A robot's round mop pad is pulled off by hand for washing. This part carries the pad and plugs into the robot's spindle. Datum: the pad's upper face, z up on the spindle axis, mm.

1. Pad: 132 diameter, 6 thick, with a 29.2 hole to be centred. It clings to a bought ring of hook tape, 99 to 113 across, stuck under this part.
2. Spindle: hexagon socket 8.3 across flats from z 5 to 14, then a 5.9 bore to a magnet at z 15. This part needs steel there; a 2.9 screw with a 5.5 × 2.4 head is at hand. At work the socket, 14 across outside, slides down over this part by up to 2.8 against a spring, while the magnet stays on the steel.
3. Torque 0.25 N m, 0.6 when jammed; about 4 N down.
4. Water drips from above at radius 25 to 35, and at up to 60 when the right pad is swung out past the robot's side; it must reach the pad.
5. With the pad raised, the robot's underside is at z 7.5, but the skirt round its edge comes down to z 4.5 and crosses this part from radius 47 outward.
6. Always wet, rinsed in warm water. 100,000 a year, two per robot.

The holder is a 2 mm ABS disc, 130 mm across, so the soft pad overhangs it by 1 mm and meets furniture first. Six ribs, a middle ring and a low rim stiffen it; nothing outside the hub rises above z 3.4, which is 1.1 mm under the robot's skirt.

An 8 mm hexagon fits the socket with 0.3 mm of play, enough to find it by hand. A jam at 0.6 N m twists it with about 6 MPa. It ends at z 10.8 and the ribs begin at radius 8, so the socket can come down its 2.8 mm and still stop 0.2 mm above the disc. On top a round neck ends at z 12.6, and the screw driven into it puts its head at z 15, against the magnet. So a standard screw is both anchor and armature, and no steel has to be moulded in. It is ordered in 430, a magnetic stainless steel: always wet, a zinc-plated one would rust, and the magnet hardly pulls A2. The harder 410 has less chromium and rusts sooner, and a thread formed in ABS needs no hardened screw. By eye and by magnet 430 passes for zinc-plated steel, so these screws are kept apart from zinc-plated ones of the same size.

Six slots, 11 wide, run from radius 16.5 to 48.5: they take the drips and stop just inside the hook tape. Thirty small windows lie outside the tape, at radius 57 to 61, for the drips when the right pad is swung out. Below, a 30 mm ring, 4 deep, grips the pad's hole and centres it. The mould has a flat parting and no slides.

The part in CadQuery (millimetres):

```python
"""Pad holder. Here the pad's upper face, the brief's z 0, lies at z 16 (PAD_Z + PAD_T)."""

import math
import cadquery as cq

DRAFT = 0.6
LARGE = dict(clear=3.2, pilot=2.3, depth=9.5, boss=6.2)  # 2.9 x 9.5 thread-forming screw
PAD_D = 132
PAD_Z = 10
PAD_T = 6
SOCKET_Z = (21, 42)
SOCKET_HEX = 8

z = PAD_Z + PAD_T
base = cq.Workplane("XY", origin=(0, 0, z))
top = cq.Workplane("XY", origin=(0, 0, z + 2))

# plate with its rim, inner ring and ribs
holder = base.circle(PAD_D / 2 - 1).extrude(2)
holder = holder.union(top.circle(PAD_D / 2 - 1).circle(PAD_D / 2 - 3).extrude(1))
holder = holder.union(top.circle(104 / 2).circle(101 / 2).extrude(1.4))
holder = holder.union(top.polarArray(29.6, 30, 360, 6).rect(43.2, 1.4).extrude(1.2))

# openings through the plate
holder = holder.cut(base.polarArray(59.2, 0, 360, 30).rect(3.6, 8).extrude(2).edges("|Z").fillet(1))
holder = holder.cut(base.polarArray(32.5, 0, 360, 6).slot2D(32, 11).extrude(2))  # water drips through

# drafted collar under the plate
inset = 4 * math.tan(math.radians(DRAFT))
collar = (
    cq.Workplane("XZ")
    .polyline([(13, z), (15, z), (15 - inset, z - 4), (13 + inset, z - 4)])
    .close()
    .revolve(360, (0, 0, 0), (0, 1, 0))
)
holder = holder.union(collar)

# hexagonal stem and its spigot
holder = holder.union(
    top.polygon(6, 2 * SOCKET_HEX / math.sqrt(3)).extrude(SOCKET_Z[0] + 5.8 - (z + 2), taper=DRAFT)
)
holder = holder.union(
    cq.Workplane("XY", origin=(0, 0, SOCKET_Z[0] + 5.8)).circle(5.5 / 2).extrude(1.8)
)

# its screw is of 430 stainless steel, for the magnet
holder = holder.cut(
    cq.Workplane("XY", origin=(0, 0, z + 1.5))
    .circle(LARGE["pilot"] / 2)
    .extrude(SOCKET_Z[0] + 8 - (z + 1.5))
)

result = holder
```
